Owners fill a floor robot's water tank through a hole in its lid, then slide the tank back under a fixed deck. We need the stopper.

- Hole: 12 mm across, through a 2 mm thick plastic wall.
- The hole lies in a recess 2 mm deep: 18 mm wide round the hole, narrowing to a lobe 10 mm wide whose centre is 16 mm to one side.
- Nothing may stand above the recess, or it catches on the deck.
- It must hold about 30 mm of water when the tank is turned over.
- Opened by fingernail, perhaps daily, with wet hands.
- There are 28 mm of free depth below the wall.
- 100,000 a year.

Thirty millimetres of water is only 0.3 kPa, so a soft push fit seals it, with no thread or clip. Silicone stays elastic through years of wetting, and it is pressed in a mould.

The neck is 12.6 mm across, 0.6 mm more than the hole. It is hollow, with a wall of about 2 mm, so it gives as it goes in and then presses outward. Its end tapers to 10.8 mm to find the hole.

The head is 17 mm across and covers the hole's edge by 2.5 mm all round. At 1.8 mm thick it stays 0.2 mm below the recess's rim. An ear reaches 14 mm from the centre into the lobe, which leaves 7 mm beyond it for a fingernail. An ear that lay flat on the recess's floor would leave the nail no gap under it, and a wet finger would slip off. So the ear's underside is relieved by 1 mm over its last 3 mm, which leaves its tip 0.8 mm thick. The relief's inner corner is rounded by 0.5 mm, because silicone tears from a sharp one.

CAD program (build123d, mm):

```python
"""Filler plug."""

import math
from build123d import *

DRAFT = 0.7


def polar(centre, distance, angle):
    return centre[0] + distance * math.cos(math.radians(angle)), centre[1] + distance * math.sin(math.radians(angle))


def outline(points, radius=0):
    """A polygon; a third number in a point rounds that corner."""
    with BuildSketch() as sketch:
        Polygon(*[p[:2] for p in points], align=None)
        for p in points:
            if corner := p[2] if len(p) > 2 else radius:
                fillet(sketch.vertices().sort_by_distance((*p[:2], 0))[0], corner)
    return sketch.sketch


def hull(circles, inset=0):
    """The taut outline round circles given as (centre, radius)."""
    circles = [(c, r - inset) for c, r in circles]
    ring = [max(circles, key=lambda k: Vector(k[0]).dot(Vector(polar((0, 0), 1, a))) + k[1]) for a in range(360)]
    ring = [k for k, before in zip(ring, ring[-1:] + ring) if k != before]
    ways = [math.degrees(math.atan2(b[1] - a[1], b[0] - a[0]) - math.acos((p - q) / math.dist(a, b))) for (a, p), (b, q) in zip(ring, ring[1:] + ring)]
    edges = []
    for (a, p), (b, q), arrive, leave in zip(ring, ring[1:] + ring, ways[-1:] + ways, ways):
        edges.append(Edge.make_three_point_arc(polar(a, p, arrive), polar(a, p, arrive + (leave - arrive) % 360 / 2), polar(a, p, leave)))
        edges.append(Edge.make_line(polar(a, p, leave), polar(b, q, leave)))
    return Sketch([Face(Wire(edges))])


def drafted(sketch, z0, z1, draft=DRAFT, on=Plane.XY):
    """The sketch lies at z0 and narrows by the draft on its way to z1."""
    solid = Part([s for f in sketch.faces() for s in extrude(f, abs(z1 - z0), dir=(0, 0, 1), taper=draft, mode=Mode.PRIVATE).solids()])
    return on.location * Pos(0, 0, z0) * (solid if z1 > z0 else solid.mirror(Plane.XY))


def revolved(profile, arc=360, start=0):
    """A profile of (radius, z) turned about z."""
    return Rot(0, 0, start) * revolve(Plane.XZ * outline(profile), Axis.Z, arc, mode=Mode.PRIVATE)


def pad(sketch, z0, z1, draft=DRAFT, on=Plane.XY):
    add(drafted(sketch, z0, z1, draft, on))


PLUG_EAR = 11
EAR_GAP = 1  # under the ear's tip, for a fingernail

with BuildPart() as plug:
    add(revolved([(0, 1.8), (8.5, 1.8, 0.5), (8.5, 0), (6.3, 0), (6.3, -3.2), (5.4, -4.5), (4.2, -4.5), (4, 0), (0, 0)]))
    pad(hull([((0, 0), 5), ((-PLUG_EAR, 0), 3)]), 0, 1.8, 0)  # ear
    gap = outline([(-PLUG_EAR - 4, -1), (-PLUG_EAR, -1), (-PLUG_EAR, EAR_GAP, 0.5), (-PLUG_EAR - 4, EAR_GAP)])  # rounded, so that the ear doesn't tear there
    add(drafted(gap, -4, 4, 0, Plane.XZ), mode=Mode.SUBTRACT)

result = plug.part
```
